The drive wheel of a 2.2 t laden truck needs a hub between its shaft and a press-on tyre with a steel band of 190 mm bore and 75 mm width, for 200 trucks a year. Taking the tyre's middle plane as zero and inward as positive, the shaft has a 1:10 taper from 37.8 mm at +6 to 32.8 mm at its tip at -44, with a 10 x 8 x 40 key and an M16 screw in its end, and the gear case stands close by, with a 106 mm boss up to +12 and its body from +42. The brake puts 384 N m through the joint and the wheel carries about 9 kN; fitters must be able to take the wheel off on site.

Torque should pass by friction on the taper, with the key as a safeguard. The M16 screw, at 210 N m, pulls with about 65 kN, which gives 65,000 x 0.12 x 0.0176 / 0.17 = 800 N m, twice what the brake asks.

The hub is turned from C45, its keyway broached, and taper and tyre seat ground. It reaches from -46 to +6. Outside, it stands 2 mm past the shaft's tip, so the screw's washer can draw it up. Inside, it stops 6 mm short of the boss.

The tyre needs support over its full width, so a 12 mm rim carries on from the web to +37.5, round the boss and 4.5 mm clear of the case. The seat is 190.08 mm across, for a press fit.

A seated taper doesn't let go by hand, so two M10 threads, 96 mm apart in the web, take a puller.

The model, in CadQuery:

```python
"""Wheel hub. Two threads in its web take a puller."""

import cadquery as cq

PITCH = {3: 0.5, 4: 0.7, 5: 0.8, 6: 1, 8: 1.25, 10: 1.5, 12: 1.75, 16: 2}
KEYS = {14: (5, 5, 3), 19: (6, 6, 3.5), 20: (6, 6, 3.5), 35: (10, 8, 5), 42: (12, 8, 5)}  # DIN 6885: width, height, depth in the shaft
DRIVEN = 0.08
WHEEL_W = 75
RIM_D = 190
HUB_Y0 = -46
HUB_Y1 = 6
TAPER = 0.1
TAPER_Y = 8
PULLER_PCD = 96
OIL_SEAL = (38, 62, 7)


def keyway_top(shaft):
    return shaft / 2 + KEYS[shaft][1] - KEYS[shaft][2] + 0.3


def blind_taps(size, places, depth, z):
    """Threads of that depth, drilled three pitches further."""
    start = cq.Workplane("XY", origin=(0, 0, z)).pushPoints(places)
    thread = start.circle(size / 2).extrude(depth)
    drill = start.circle(round(size - PITCH[size] + 0.01, 1) / 2).extrude(depth + 3 * PITCH[size])
    return thread.union(drill)


HUB_BORE = 35
PULLER_HOLES = [(0, -PULLER_PCD / 2), (0, PULLER_PCD / 2)]


def taper_radius(y):
    return (OIL_SEAL[0] - TAPER * (TAPER_Y - y)) / 2


w, rim, dish = WHEEL_W / 2, (RIM_D + DRIVEN) / 2, RIM_D / 2 - 12

hub = (
    cq.Workplane("XZ")
    .polyline([
        (taper_radius(HUB_Y0), HUB_Y0),
        (34 - 1, HUB_Y0), (34, HUB_Y0 + 1),
        (34, -w),
        (rim - 1, -w), (rim, -w + 1),
        (rim, w - 1), (rim - 1, w),
        (dish + 1, w), (dish, w - 1),
        (dish, HUB_Y1),
        (taper_radius(HUB_Y1) + 0.5, HUB_Y1), (taper_radius(HUB_Y1 - 0.5), HUB_Y1 - 0.5),
    ])
    .close()
    .revolve(360, (0, 0, 0), (0, 1, 0))
)
keyway = cq.Workplane("XY").box(
    keyway_top(HUB_BORE), KEYS[HUB_BORE][0], 2 * WHEEL_W, centered=(False, True, True)
)
hub = hub.cut(keyway).cut(blind_taps(10, PULLER_HOLES, 20, -w))

result = hub
```
